Job: enclose a pair of gears on the side of a rotary table and carry the servo motor. Datum: worm axis at the housing's side face; "back" is along the housing, "out" away from it.

- Gear on the worm axis: tip radius 42.75. The worm's end reaches 24 out and may move 5 further.
- Motor axis 74.25 back, kept accurately. Motor face 40 out and 80 mm square; 70 mm spigot, four M6 screws on a 90 mm circle, 12 N m peak.
- The pinion, tip radius 34.5, is already on the motor shaft when the motor is fitted.
- Oil bath shared with the housing, level 12 below the axis; to be read and drained from outside.
- A sheet guard over the motor is screwed to the top and back edges.
- Machine table 72 below; an air valve starts 97 above; the housing ends 125 back.
- Coolant outside. 300 a year.

The pinion has to pass through the motor's seat: its 69 mm tip goes through the 70 mm spigot bore, so motor and pinion fit as one unit.

The case is a milled iron block, 181 x 131 x 40 mm, stiff enough to hold the gears in mesh. Two overlapping round pockets, 45 and 37 mm in radius, leave over 2 mm round the teeth and suit a plain end mill. They are 31 deep, so the worm's end keeps 2 mm at its furthest setting, and 9 mm of floor remains.

Two 8 mm dowels, 100 mm apart, fix the centre distance; four sunk M8 screws only clamp. The motor's threads end blind in solid iron outside the pockets, so they can't leak.

An O-ring groove runs round both pockets, its middle 4 mm outside their curves, and another surrounds the spigot. The sight glass sits at oil level, 12 below the axis, and the drain at 37, near the pocket's bottom. Four M4 threads in the edges take the guard.

CAD program (FreeCAD, mm):

```python
"""Gear case. x runs back and y up from the worm axis; z runs out from the housing's middle, so its side face is at z = 122."""

import math
import FreeCAD as App
import Part
from FreeCAD import Vector

WIDTH = 244
DEPTH = 205
SIDE = WIDTH / 2
G14, G12 = 13.16, 20.96  # pipe threads G1/4 and G1/2
PITCH = {4: 0.7, 5: 0.8, 6: 1, 8: 1.25, 12: 1.75, G14: 1.337, G12: 1.814}
CLEAR = {4: 4.5, 5: 5.5, 6: 6.6, 8: 9, 12: 13.5}
SINK = {4: (8, 4.5), 5: (10, 5.5), 6: (11, 6.5), 8: (14, 10), 12: (20, 13)}  # counterbores: diameter, depth
TAP = {4: 10, 5: 12, 6: 15, 8: 18, 12: 25, G14: 12.5}  # depth of blind threads
PIN_IN = 14
WORM_X = -80
GEAR_M = 1.5
GEAR_Z = 55
PINION_Z = 44
OFFSET = GEAR_M * (GEAR_Z + PINION_Z) / 2
CASE_T, CASE_DEEP, CASE_U, CASE_V, CASE_CORNER = 40, 31, (-56, DEPTH + WORM_X), (-58, 73), 16
MOTOR_Y, POCKET_R, SEAL_OFF, SEAL_W, SEAL_H = SIDE + CASE_T, (45, 37), 4, 3, 1.5
CASE_BOLTS, CASE_PINS = [(u, v) for u in (-40, 102) for v in (-48, 48)], [(-20, 62), (80, 62)]
GLASS_AT = (0, -12)
DRAIN_AT = (0, -37)
SPIGOT_R = 35
MOTOR_BOLTS = (45, 4, 45)
MOTOR_SEAL_R = 38
GUARD_SCREW_Y, GUARD_TOP, GUARD_BACK = MOTOR_Y - 7, (58, 110), (-30, 30)

DOWN = Vector(0, 0, -1)


def circle(bolts):
    radius, count, first = bolts
    angles = [math.radians(first + 360 * k / count) for k in range(count)]
    return [(radius * math.cos(a), radius * math.sin(a)) for a in angles]


# each screw: its mouth and the way it goes in
GUARD_SCREWS = [(Vector(u, CASE_V[1], GUARD_SCREW_Y), Vector(0, -1, 0)) for u in GUARD_TOP]
GUARD_SCREWS += [(Vector(CASE_U[1], v, GUARD_SCREW_Y), Vector(-1, 0, 0)) for v in GUARD_BACK]


def band(r0, r1, z0, z1):
    outer = Part.makeCylinder(r1, z1 - z0, Vector(0, 0, z0))
    return outer.cut(Part.makeCylinder(r0, z1 - z0, Vector(0, 0, z0)))


def core_size(d):
    return round((d - PITCH[d]) * 10 + 0.01) / 10


def tapped(d, screws):
    holes = []
    for point, way in screws:
        holes.append(Part.makeCylinder(d / 2, TAP[d], point, way))
        holes.append(Part.makeCylinder(core_size(d) / 2, TAP[d] + 3 * PITCH[d], point, way))
    return holes


def sunk(d, points):
    holes = []
    for point in points:
        holes.append(Part.makeCylinder(CLEAR[d] / 2, CASE_T, point, DOWN))
        holes.append(Part.makeCylinder(SINK[d][0] / 2, SINK[d][1], point, DOWN))
    return holes


def seal_line(grow):
    """An outline round both gear pockets."""
    big, small = [r + grow for r in POCKET_R]
    lean = (POCKET_R[0] - POCKET_R[1]) / OFFSET
    rise = math.cos(math.asin(lean))
    a = Vector(big * lean, big * rise, SIDE)
    b = Vector(big * lean, -big * rise, SIDE)
    c = Vector(OFFSET + small * lean, -small * rise, SIDE)
    d = Vector(OFFSET + small * lean, small * rise, SIDE)
    return Part.Wire([
        Part.Arc(a, Vector(-big, 0, SIDE), b).toShape(),
        Part.makeLine(b, c),
        Part.Arc(c, Vector(OFFSET + small, 0, SIDE), d).toShape(),
        Part.makeLine(d, a),
    ])


case = Part.makeBox(CASE_U[1] - CASE_U[0], CASE_V[1] - CASE_V[0], CASE_T, Vector(CASE_U[0], CASE_V[0], SIDE))
for x, radius in zip(CASE_U, (CASE_CORNER, 3)):
    corners = [e for e in case.Edges if abs(e.CenterOfMass.x - x) < 0.01 and e.BoundBox.ZLength > CASE_T / 2]
    case = case.makeFillet(radius, corners)

for u, radius in zip((0, OFFSET), POCKET_R):  # the motor's screws end blind in the iron outside them
    case = case.cut(Part.makeCylinder(radius, CASE_DEEP, Vector(u, 0, SIDE)))

seal = Part.Face(seal_line(SEAL_OFF + SEAL_W / 2)).extrude(Vector(0, 0, SEAL_H))
seal = seal.cut(Part.Face(seal_line(SEAL_OFF - SEAL_W / 2)).extrude(Vector(0, 0, SEAL_H)))
case = case.cut(seal)

motor_seal = band(MOTOR_SEAL_R - SEAL_W / 2, MOTOR_SEAL_R + SEAL_W / 2, MOTOR_Y - SEAL_H, MOTOR_Y)
case = case.cut(motor_seal.translated(Vector(OFFSET, 0, 0)))

holes = []
for (u, v), d in (((OFFSET, 0), 2 * SPIGOT_R), (GLASS_AT, G12), (DRAIN_AT, G14)):
    holes.append(Part.makeCylinder(d / 2, CASE_T / 2, Vector(u, v, MOTOR_Y), DOWN))
holes += sunk(8, [Vector(u, v, MOTOR_Y) for u, v in CASE_BOLTS])
holes += [Part.makeCylinder(4.01, PIN_IN, Vector(u, v, SIDE)) for u, v in CASE_PINS]
holes += tapped(6, [(Vector(OFFSET + u, v, MOTOR_Y), DOWN) for u, v in circle(MOTOR_BOLTS)])
holes += tapped(4, GUARD_SCREWS)
for hole in holes:
    case = case.cut(hole)

result = case.removeSplitter()
Part.show(result)
```
